The right leg of a toy astronaut, from thigh to boot, hangs on a moving link and carries two foot bars. Datum: the floor under the hip; x outward from the robot's middle, y backward, z up. The hip is at z = 36.5.

- Link: outer face at x = 21.2. Two pegs, 3 mm thick and 4 mm long, stand out 6 and 12 mm below the hip, on a line that leans back 2 degrees at its top. The link's hub round the hip is 6 mm across and reaches x = 23.0; the pin in it reaches x = 24.7.
- A flat plate closes the boot's inner side. It lies inside the boot's wall, from x = 21.2 to 22.4 and up to z = 20.5, with two 2 mm pegs, 4 mm long, at z = 5.4, y = −1 and 9.
- Foot bars push up from below on lugs 5.6 mm (x) by 3.0 mm (y), at x = 25.6, y = −12 and 23. Whatever joins a lug to the boot stays above z = 3.2.
- Stay outside x = 21.2 and inside x = 40.
- Load: 20 N when standing on this leg, acting upward on the foot bars at x = 0.
- Hand assembly by children; 200,000 a year.

A leg that looks bulky but has to be light is a shell, open toward the link. It is moulded in ABS with a 1.2 mm wall and drawn sideways, so all four peg sockets lie in the draw. Boot and calf have crowned outer faces; the calf reaches x = 34.6.

The sockets are six-sided, and three flats in each grip the peg by 0.05 mm. Their walls can spring, so a child can pull the leg off and push it on again. The price is that a full 20 N on one foot may peel the leg off; that needs a test. A recess 6.5 mm across clears the link's hub.

The lugs hang outside the boot on bridges. Each bridge runs into the boot and is solid, and 4 mm deep over its whole length with its top at z = 7.2, because the foot bar twists it. The toe's bridge takes 13 of the 20 N, and at a lever of 25.6 mm that is a twist of 336 N·mm. A bridge 2.9 mm deep at the boot and shallower toward the lug would see a shear stress of 29 MPa at the boot, and more toward the lug; ABS yields at about 25 MPa. At 4 mm the stress is 17 MPa. The heel's bridge takes only 7 N, a twist of about 180 N·mm. A deeper one, cored out from the inner side to avoid a sink mark, would be open on one side. Reckoned as an open channel with walls of about 1.2 mm, it would reach about 28 MPa at the boot and more toward the lug. Solid and 4 mm deep, it stays at 9 MPa. The price is a slight sink mark on both bridges, and both have to be watched in the 20 N test. The mould's parting line steps up round toe and heel to release the lugs.

The model, in CadQuery:

```python
"""Leg right. Drawn as a left leg, with x outward, and mirrored at the end: the finished solid lies at negative x."""

import math
import cadquery as cq

WALL, RIB, DRAFT = 1.2, 1.0, 1.0
SLIP = 0.1
GRIP = 0.05
LANDS = (30, 150, 270)  # directions of the three flats that grip in a six-sided socket
LEAD_IN = 0.3
FAR = 45
LARGE_EDGE = 2.2
LINE_W, LINE_DEPTH = 0.6, 0.25  # the ring line in the calf
PEG_D = 2.0
PEG_L = 4.0
SOCKET_WALL = 1.0
CORE_STEP = 0.4
HIP_HEIGHT = 36.5  # hip to floor
SHOULDER = (1.0, 28.5)
DISC_X = 16.5
DISC_T = 2.5
CRANK_PIN_L = 5.7
LINK_EYE_D = 6.0
LEG_PEGS = (-6.0, -12.0)
LEG_PEG_D = 3.0
LIMB_EDGE = 2.0
LEG_X, BOOT_OUT, BOOT_CROWN_R, THIGH_X, CALF_X, SOLE = 21.2, 32.8, 34.0, 28.5, 34.6, 0.3
BOOT = [(-7.8, SOLE, 2.6), (15.2, SOLE, 2.6), (15.2, 19, 7), (6, 23.5, 9), (-10, 22.5, 6), (-10, 12, 5), (-5.8, 7.6, 2.5)]
THIGH = [(-9.8, 15, 2.6), (5.5, 15, 2.6), (5.5, 33, 1), (9, 37.5, 2.6), (5.5, 42, 2.6), (-3, 35.5, 4), (-9.4, 30.5, 4)]
BOOT_CROWN_AT = (3.0, 8.0)
CALF, CALF_R, CALF_CROWN_R, CALF_EDGE, CALF_FROM = (3.0, 13.6), 10.4, 16.0, 4.5, 28.6
CALF_SLOT_Y, CALF_SLOT_W, CALF_SLOT_H, CALF_RING_D = 5.8, 1.2, 5.0, 8.6
KNEE_NOTCH, KNEE_NOTCH_W, KNEE_NOTCH_DEPTH = [(-11, 28), (-6.4, 28.8), (-4.4, 31.2)], 1.4, 4.0
KNEE_VENTS = [[(-1.6, 28.6), (2.2, 31.6)], [(-6, 26.2), (-3.6, 26.6)], [(3.6, 37.4), (5.6, 36.6)]]
TOE_Y, HEEL_Y, TOE_X, TOE_W, TOE_L, TOE_H, BRIDGE_T = -12.0, 23.0, 25.6, 5.6, 3.0, 7.2, 4.0  # BRIDGE_T carries the foot bar's twist
BRIDGE_ROOTS = {-1: -4.6, 1: 13.6}  # where the toe's and the heel's bridge ends, inside the boot
PLATE_PEGS = [(-1, 5.4), (9, 5.4)]


def polar(radius, degrees, centre=(0, 0)):
    return (centre[0] + radius * math.cos(math.radians(degrees)), centre[1] + radius * math.sin(math.radians(degrees)))


def bearing(a, b):
    return math.degrees(math.atan2(b[1] - a[1], b[0] - a[0]))


LINK_BEARING = bearing((0, 0), SHOULDER)


def outline(corners, x, inset=0.0):
    """A closed wire at x through corners (y, z, radius), moved inward by inset."""
    points = [cq.Vector(u, v) for u, v, _ in corners]
    sense = math.copysign(1, sum(a.cross(b).z for a, b in zip(points, points[1:] + points[:1])))
    turns = []
    for k, point in enumerate(points):
        come, go = (point - points[k - 1]).normalized(), (points[(k + 1) % len(points)] - point).normalized()
        half = math.acos(come.dot(go)) / 2
        point = point + cq.Vector(-(come + go).y, (come + go).x) * (sense * inset / (1 + come.dot(go)))
        radius = corners[k][2] and max(corners[k][2] - inset * math.copysign(1, sense * come.cross(go).z), 0.2)
        run = radius * math.tan(half)
        turns.append((point - come * run, point + (go - come).normalized() * (radius / math.cos(half) - radius), point + go * run, radius))
    last = turns[-1][2]
    wire = cq.Workplane("YZ").workplane(offset=x).moveTo(last.x, last.y)
    for start, middle, end, radius in turns:
        wire = wire.lineTo(start.x, start.y)
        if radius:
            wire = wire.threePointArc((middle.x, middle.y), (end.x, end.y))
    return wire.close()


def about(centre, width, height):
    (y, z), w, h = centre, width / 2, height / 2
    return [(y - w, z - h, 0), (y + w, z - h, 0), (y + w, z + h, 0), (y - w, z + h, 0)]


def stroke(points, width):
    """The corners of a strip of that width along a run of points."""
    line = [cq.Vector(*p) for p in points]
    ways = [(b - a).normalized() for a, b in zip(line, line[1:])]
    across = [cq.Vector(-(a + b).y, (a + b).x) * (width / 2 / (1 + a.dot(b))) for a, b in zip(ways[:1] + ways, ways + ways[-1:])]
    return [(p.x, p.y, 0) for p in [p + n for p, n in zip(line, across)] + [p - n for p, n in zip(line, across)][::-1]]


def pad(corners, start, end, inset=0.0, draft=DRAFT):
    """An outline drawn from start to end, narrowing by the draft."""
    base = outline(corners, start, inset)
    if not draft:
        return base.extrude(end - start)
    lean = abs(end - start) * math.tan(math.radians(draft))
    return cq.Workplane(obj=cq.Solid.makeLoft([base.val(), outline(corners, end, inset + lean).val()], True))


def turned(centre, profile):
    """A profile of (radius, x) turned about the x direction through centre."""
    section = cq.Plane(origin=(0, *centre), xDir=(0, 1, 0), normal=(0, 0, -1))
    return cq.Workplane(section).polyline(profile).close().revolve(360, (0, 0, 0), (0, 1, 0))


def post(centre, d, start, end, draft=DRAFT / 2):
    """A round post or hole, d across at its end, and wider by the draft at its start."""
    root = d / 2 + abs(end - start) * math.tan(math.radians(draft))
    return turned(centre, [(0, start), (root, start), (d / 2, end), (0, end)])


def crowned(solid, top, centre, radius, edge):
    """The solid under a spherical crown whose top is at x = top, with the crown's edge rounded."""
    ball = cq.Workplane("XY").sphere(radius).rotate((0, 0, 0), (0, 0, 1), 180).translate((top - radius, *centre))
    return solid.intersect(ball).faces("%SPHERE").edges().fillet(edge)


def with_lands(hole, lands, centre, mouth, floor):
    """The hole less its lands: for each (reach, direction, width) of the peg's faces, a flat without draft that stands into the peg by half the grip."""
    for reach, direction, width in lands:
        land = stroke([polar(reach - GRIP / 2 + depth, direction, centre) for depth in (0, RIB)], width)
        hole = hole.cut(pad(land, floor, mouth, draft=0))
    return hole


def peg_seat(centre, d, mouth, floor):
    """For a round peg: a six-sided hole with round corners and a lead-in. Every other flat grips, and the wall springs between them."""
    hole = pad([(centre[0] + u, centre[1] + v, d / 4) for u, v in regular(d + SLIP, 6, 30)], floor, mouth, draft=-DRAFT / 2)
    inner = mouth + LEAD_IN + SLIP
    lead_in = turned(centre, [(0, mouth), (d / 2 + LEAD_IN, mouth), (d / 2 - SLIP, inner), (0, inner)])
    return with_lands(hole, [(d / 2, way, d) for way in LANDS], centre, mouth, floor).union(lead_in)


def regular(across_flats, sides, first):
    """The corners of a regular polygon whose first flat faces that way."""
    return [polar(across_flats / 2 / math.cos(math.pi / sides), first + (360 * k + 180) / sides) for k in range(sides)]


def peg_socket(centre, wall_x, mouth_x, d=PEG_D):
    """A hollow boss from a wall that takes a peg pushed in along +x."""
    seat = mouth_x + PEG_L + LEAD_IN
    boss = post(centre, d + SLIP + 2 * SOCKET_WALL, wall_x, mouth_x)
    return boss.cut(peg_seat(centre, d, mouth_x, seat)).cut(post(centre, d - CORE_STEP, seat, wall_x + 1))


def leg_body(wall=0.0):
    """Boot, calf and thigh; with a wall, the room inside."""
    boot = crowned(pad(BOOT, LEG_X, BOOT_OUT + 1, inset=wall), BOOT_OUT - wall, BOOT_CROWN_AT, BOOT_CROWN_R - wall, LIMB_EDGE - wall)
    thigh = pad(THIGH, LEG_X, THIGH_X - wall, inset=wall).faces(">X").edges().fillet(LARGE_EDGE - wall)
    calf = crowned(post(CALF, 2 * (CALF_R - wall), LEG_X, CALF_X + 1, draft=DRAFT), CALF_X - wall, CALF, CALF_CROWN_R - wall, CALF_EDGE - wall)
    return boot.union(thigh).union(calf)


def leg_relief():
    """Room for the link's eye."""
    return post((0, HIP_HEIGHT), LINK_EYE_D + 0.5, LEG_X, DISC_X + DISC_T + CRANK_PIN_L + 0.3)


def toe(y, way):
    """A lug that hangs from a bridge out of the boot, for a foot bar to be pushed up on; way is -1 at the toe and 1 at the heel."""
    root, tip, back = BRIDGE_ROOTS[way], y + way * TOE_L / 2, y - way * TOE_L / 2
    corners = [(root, TOE_H, 0), (tip, TOE_H, 0.6), (tip, SOLE, LEAD_IN), (back, SOLE, LEAD_IN), (back, TOE_H - BRIDGE_T, 0), (root, TOE_H - BRIDGE_T, 0)]
    lead_in = [(TOE_X + side * (TOE_W / 2 - LEAD_IN + rise), SOLE + rise) for side, rise in ((-1, -1), (1, -1), (1, 2 * TOE_H), (-1, 2 * TOE_H))]
    lug = pad(corners, TOE_X - TOE_W / 2, TOE_X + TOE_W / 2, draft=0)
    return lug.intersect(cq.Workplane("XZ").polyline(lead_in).close().extrude(FAR, both=True))


def make_leg_left():
    leg = leg_body().union(toe(TOE_Y, -1)).union(toe(HEEL_Y, 1))
    ring = post(CALF, CALF_RING_D + LINE_W, BOOT_OUT - 2, CALF_X + 1, draft=0).cut(post(CALF, CALF_RING_D - LINE_W, BOOT_OUT - 2, CALF_X + 1, draft=0))
    leg = leg.cut(ring.cut(leg_body(LINE_DEPTH)))
    leg = leg.cut(leg_body(WALL))
    # Slots in the calf, the notch of the knee and its vents
    for way in (1, -1):
        leg = leg.cut(pad(about((CALF[0] + way * CALF_SLOT_Y, CALF[1] + 1), CALF_SLOT_W, CALF_SLOT_H), CALF_X, CALF_FROM))
    leg = leg.cut(pad(stroke(KNEE_NOTCH, KNEE_NOTCH_W), THIGH_X + 1, THIGH_X - KNEE_NOTCH_DEPTH))
    for points in KNEE_VENTS:
        leg = leg.cut(pad(stroke(points, RIB), THIGH_X + 1, THIGH_X - 2, draft=0))
    # Sockets for the link's and the plate's pegs
    room = leg_body(WALL / 2)
    for z in LEG_PEGS:
        leg = leg.union(peg_socket(polar(z, LINK_BEARING, (0, HIP_HEIGHT)), BOOT_OUT, LEG_X, LEG_PEG_D).intersect(room))
    for centre in PLATE_PEGS:
        leg = leg.union(peg_socket(centre, BOOT_OUT, LEG_X + WALL).intersect(room))
    return leg.cut(leg_relief())


result = make_leg_left().mirror("YZ")
```
